A small servo motor drives its gear train through this pinion. Heights are from the motor's front face.
- Motor shaft: 1.5 mm, ending at 3.3 mm. The motor's boss is 1.3 mm high.
- Driven wheel: 48 teeth, module 0.3, 20°, profile shift -0.4, teeth thinned by 0.045 mm. Its axis is 9.0 mm away and its face runs from 1.7 to 2.7 mm.
- Backlash: 0.06 mm.
- Motor and pinion go in together through a 5.0 mm hole, closed at 3.6 mm.
- Load: 7 mN·m at stall; up to 17,000 rpm.
- Greased, indoors. 100,000 a year.

The wheel's pitch radius is 7.2 mm, which leaves 1.8 mm for the pinion: 12 teeth. So few would be undercut, so the profile is shifted out by 0.4, which matches the wheel's -0.4 and keeps the centres. The tips come to 4.44 mm and pass the 5 mm hole.

At stall a tooth carries 7 / 1.8 = 3.9 N, about 43 MPa over the 1 mm wheel face, so free-cutting brass is enough and needs no hardening. The pinion is turned, reamed and hobbed.

It is 1.8 mm wide, from 1.5 to 3.3 mm, and so overlaps the wheel on both sides while clearing the boss by 0.2 mm and the end of the hole by 0.3 mm. The bore is 1.485 mm, a press fit on the shaft, with 0.8 mm of brass left under the tooth roots.

The part in build123d (millimetres):

```python
"""Motor pinion. Its underside lies on z = 0, which is 1.5 mm above the motor's front face."""

import math
from typing import NamedTuple
from build123d import *

class Teeth(NamedTuple):
    """An involute toothing."""
    module: float
    count: int
    shift: float
    thinning: float  # taken off each tooth for backlash
    pressure: float = 20

    @property
    def pitch_r(self):
        return self.module * self.count / 2

    @property
    def tip_r(self):
        return self.pitch_r + self.module * (1 + self.shift)

    @property
    def root_r(self):
        return self.pitch_r - self.module * (1.25 - self.shift)


FINE_PINION = Teeth(0.3, 12, 0.4, 0.015)
MOTOR_PINION_W = 1.8
BREAK = 0.1
PRESS_BORE = 1.485  # grips the motor shaft


def level(z):
    return Plane.XY.offset(z)


def tooth_gaps(teeth, z):
    """All gaps of a toothing at height z, a tooth on +X."""
    pressure = math.radians(teeth.pressure)
    base_r = teeth.pitch_r * math.cos(pressure)
    involute = lambda angle: math.tan(angle) - angle
    thickness = teeth.module * (math.pi / 2 + 2 * teeth.shift * math.tan(pressure)) - teeth.thinning

    def flank(r, side):
        half_tooth = thickness / (2 * teeth.pitch_r) + involute(pressure) - involute(math.acos(min(base_r / r, 1)))
        half_gap = math.pi / teeth.count - half_tooth
        return r * math.cos(half_gap), side * r * math.sin(half_gap)

    low, high = teeth.root_r + 0.15 * teeth.module, teeth.tip_r + 0.15 * teeth.module
    radii = [low + (high - low) * k / 4 for k in range(5)]
    with BuildSketch() as gap:
        with BuildLine():
            for side in (-1, 1):
                Spline([flank(r, side) for r in radii])
            ThreePointArc(flank(low, -1), (teeth.root_r, 0), flank(low, 1))
            ThreePointArc(flank(high, -1), (high + teeth.module / 2, 0), flank(high, 1))
        make_face()
    with BuildSketch(level(z)) as gaps:
        with PolarLocations(0, teeth.count, 180 / teeth.count):
            add(gap.sketch)
    return gaps.sketch


def half_section(*points):
    """A turned outline as (radius, height) points, ready to revolve about Z."""
    with BuildSketch(Plane.XZ) as section:
        Polygon(*points, align=None)
    return section.sketch


def bore_side(d, height, lead=BREAK):
    """The chamfered bore of a half section, from top to bottom."""
    return (d / 2 + lead, height), (d / 2, height - lead), (d / 2, lead), (d / 2 + lead, 0)


r, width = FINE_PINION.tip_r, MOTOR_PINION_W
with BuildPart() as pinion:
    revolve(half_section((r - BREAK, 0), (r, BREAK), (r, width - BREAK), (r - BREAK, width), *bore_side(PRESS_BORE, width)), Axis.Z)
    extrude(tooth_gaps(FINE_PINION, 0), width, mode=Mode.SUBTRACT)

result = pinion.part
```
